- Front and side walls of a portable marking machine's cover. A separate rear wall, welded on, and a 2 mm top panel close it.
- Datum: middle of the lower edge; x right, y back, z up. The panel's underside is at z = 150.
- Inside: a frame 238 mm wide. A 2 mm pad is welded to each side wall, between it and the frame. A travelling motor reaches forward to y = -62.7.
- Handles: M4 screws through both sides at y = -36 and 54, z = 55, into the frame.
- Panel: M3 screws at x = ±115.5, y = ±59.5.
- Right side: 14 mm air fitting at y = 27 and 16 mm power socket at y = 52, both z = 130; fuse holder, M3, at y = -20.5 and 0.5, z = 135.
- Left side, z = 126: 22 x 19 switch at y = 47; USB socket at y = 11, with a 13 x 12 window and M3 screws at y = -3 and 25.
- Front: rubber bumpers, M3, at x = ±108, z = 37.5 and 137.
- The operator looks in under the front to see the tool.
- A 150 N blow on the panel. Dusty workshop. 600 a year.

The frame carries the lifting load, so the shell only has to enclose, and to support the panel. One millimetre of DC01 does that, laser-cut, bent and powder coated, with no mould to pay for. The rear wall and the pads are welded on before the coating.

Front and sides are one blank, 244.4 mm wide and 134 deep once bent. With the pads in place that leaves 0.2 mm of play a side, and the handle screws draw the walls in. The front wall clears the motor by about 3 mm.

The lower front corner is cut away, 25 mm back and 21 up, to open the view of the tool. A 5 mm lip stiffens the edge that remains.

At the top, flanges turn inward, 14 mm at the sides and 8 at the front, to support the panel under a blow. The side flanges hold pressed-in nuts, since 1 mm is too thin for a thread. Four more holes in the front take nuts for rubber bumpers.

Cut edges within reach of a hand are broken by 0.25 mm.

The part in CadQuery (millimetres):

```python
"""Cover shell. Front and both sides. Origin in the middle of the cover's lower edge. The openings in the side walls are given from the machine's origin, which lies COVER_Y in front of this one and COVER_Z below it; edge is the break of its cut edges, which follows the bending."""

from math import atan2, cos, sin, tan
import cadquery as cq

SHEET = 3
CLEAR = {3: 3.4, 4: 4.5, 8: 8.5}
BASE_W = 232
BRIDGE_W = BASE_W + 2 * SHEET
COVER_T, COVER_R, PAD_T, LID_T = 1, 1, 2, 2
COVER_EDGE = 0.25  # the cut edges that a hand meets are broken by brushing
COVER_PLAY = 0.2  # a side, between the pads and the frame; the handle screws spring the walls in
COVER_W, COVER_D, COVER_Y, COVER_Z, COVER_H = BRIDGE_W + 2 * (COVER_PLAY + PAD_T + COVER_T), 134, 7, 118, 152
WALL_H = COVER_H - LID_T
CHIN_D, CHIN_H, LIP_L = 25, 21, 5
SIDE_FLANGE, END_FLANGE, FLANGE_GAP = 14, 8, 0.5
LID_SCREW_X = 115.5
LID_SCREW_Y = 59.5
CLINCH_HOLE = 4.2
BUMPER_X = 108
BUMPER_ZS = (37.5, 137)
HANDLE_Y = 16
HANDLE_Z = 173
HANDLE_PITCH = 90
HANDLE_YS = (HANDLE_Y - HANDLE_PITCH / 2, HANDLE_Y + HANDLE_PITCH / 2)
INLET_Y, INLET_Z, INLET_HOLE, CONNECTOR_Y, PANEL_HOLE = 34, 248, 14.2, 59, 16.2
FUSE_Y = -3
FUSE_Z = 253
FUSE_PITCH = 21
FUSE_SLOT = 5
POWER_SWITCH_Y = 54
USB_Y = 18
LEFT_PORTS_Z = 244
USB_WINDOW = (13, 12)
USB_PITCH = 28
ROCKER_HOLE = (22, 19)


def bent_section(points, thickness, radius):
    """The section of a bent sheet; the metal lies to the left of the points."""
    line = [cq.Vector(x, y, 0) for x, y in points]
    ways = [(b - a).normalized() for a, b in zip(line, line[1:])]
    lefts = [cq.Vector(-w.y, w.x, 0) for w in ways]
    inner = [p + (a + b) * (thickness / (1 + a.dot(b))) for p, a, b in zip(line, [lefts[0], *lefts], [*lefts, lefts[-1]])]
    sketch = cq.Sketch().polygon([(p.x, p.y) for p in line + inner[::-1] + line[:1]])
    for p, q in zip(line[1:-1], inner[1:-1]):
        sketch.reset().vertices(cq.selectors.NearestToPointSelector(q.toTuple())).fillet(radius)
        sketch.reset().vertices(cq.selectors.NearestToPointSelector(p.toTuple())).fillet(radius + thickness)
    return sketch.reset()


edge = COVER_EDGE

half, front, rear, bend = COVER_W / 2, -COVER_D / 2, COVER_D / 2, COVER_T + COVER_R
slope = atan2(CHIN_D, CHIN_H)
chin, top = CHIN_H + bend * tan(slope / 2), WALL_H - bend

# front and side walls
walls = bent_section([(-half, rear), (-half, front), (half, front), (half, rear)], COVER_T, COVER_R)
shell = cq.Workplane("XY", origin=(0, 0, chin)).placeSketch(walls).extrude(top - chin)
for x in (-half, half - COVER_T):
    shell = shell.union(
        cq.Workplane("YZ", origin=(x, 0, 0))
        .polyline([(front + CHIN_D, 0), (rear, 0), (rear, chin), (front + bend, chin), (front + bend, CHIN_H * (1 - bend / CHIN_D))])
        .close()
        .extrude(COVER_T)
    )

# lip and flanges
lip = bent_section([(front, chin + 5), (front, CHIN_H), (front + LIP_L * sin(slope), CHIN_H - LIP_L * cos(slope))], COVER_T, COVER_R)
shell = shell.union(cq.Workplane("YZ").placeSketch(lip).extrude(half - bend - FLANGE_GAP, both=True))
end_flange = bent_section([(front + END_FLANGE, WALL_H), (front, WALL_H), (front, top - 5)], COVER_T, COVER_R)
shell = shell.union(cq.Workplane("YZ").placeSketch(end_flange).extrude(half - SIDE_FLANGE - FLANGE_GAP, both=True))
shell = shell.union(  # the front rises to the panel beside its flange's reliefs
    cq.Workplane("XY", origin=(0, front, top))
    .pushPoints([(side * (half - (SIDE_FLANGE - FLANGE_GAP + bend) / 2), COVER_T / 2) for side in (-1, 1)])
    .rect(SIDE_FLANGE - FLANGE_GAP - bend, COVER_T)
    .extrude(bend)
)
side_flange = bent_section([(half, top - 5), (half, WALL_H), (half - SIDE_FLANGE, WALL_H)], COVER_T, COVER_R)
flange = (
    cq.Workplane("XZ", origin=(0, front + bend + FLANGE_GAP, 0))
    .placeSketch(side_flange)
    .extrude(-(COVER_D - bend - FLANGE_GAP))
)
shell = shell.union(flange).union(flange.mirror("YZ"))

# lid screws, bumpers and handles
shell = shell.cut(
    cq.Workplane("XY", origin=(0, 0, WALL_H))
    .rarray(2 * LID_SCREW_X, 2 * LID_SCREW_Y, 2, 2)
    .circle(CLINCH_HOLE / 2)
    .extrude(-COVER_T)
)
shell = shell.cut(
    cq.Workplane("XZ", origin=(0, front, 0))
    .pushPoints([(side * BUMPER_X, z) for side in (-1, 1) for z in BUMPER_ZS])
    .circle(CLINCH_HOLE / 2)
    .extrude(-COVER_T)
)
shell = shell.cut(
    cq.Workplane("YZ", origin=(0, -COVER_Y, -COVER_Z))
    .pushPoints([(y, HANDLE_Z) for y in HANDLE_YS])
    .circle(CLEAR[4] / 2)
    .extrude(half, both=True)
)

# openings in the right wall
shell = shell.cut(
    cq.Workplane("YZ", origin=(half, -COVER_Y, -COVER_Z))
    .moveTo(INLET_Y, INLET_Z)
    .circle(INLET_HOLE / 2)
    .moveTo(CONNECTOR_Y, INLET_Z)  # GX16
    .circle(PANEL_HOLE / 2)
    .pushPoints([(FUSE_Y + side * FUSE_PITCH / 2 - FUSE_SLOT / 2, FUSE_Z) for side in (-1, 1)])
    .slot2D(FUSE_SLOT + CLEAR[3], CLEAR[3])
    .extrude(-COVER_T)
)

# openings in the left wall
shell = shell.cut(
    cq.Workplane("YZ", origin=(-half, -COVER_Y, -COVER_Z))
    .moveTo(POWER_SWITCH_Y, LEFT_PORTS_Z)
    .rect(*ROCKER_HOLE)
    .moveTo(USB_Y, LEFT_PORTS_Z)
    .rect(*USB_WINDOW)
    .pushPoints([(USB_Y + side * USB_PITCH / 2, LEFT_PORTS_Z) for side in (-1, 1)])
    .circle(CLEAR[3] / 2)
    .extrude(COVER_T)
)

# broken edges: the lower rim and rear corners, the openings, the front's top
rim = shell.edges().filter(lambda e: e.Center().z < CHIN_H - bend and e.Length() > LIP_L)
corners = shell.edges("|Z").edges(">Y").edges("<X or >X")
shell = shell.newObject(rim.vals() + corners.vals()).chamfer(edge)
openings = [
    line
    for face in shell.faces("<X or >X").vals()
    for opening in face.innerWires()
    if len(opening.Edges()) > 1
    for line in opening.Edges()
]
shell = shell.newObject(openings).chamfer(edge)
shell = shell.edges("|X").edges(">Z").edges("<Y").chamfer(edge)

result = shell
```
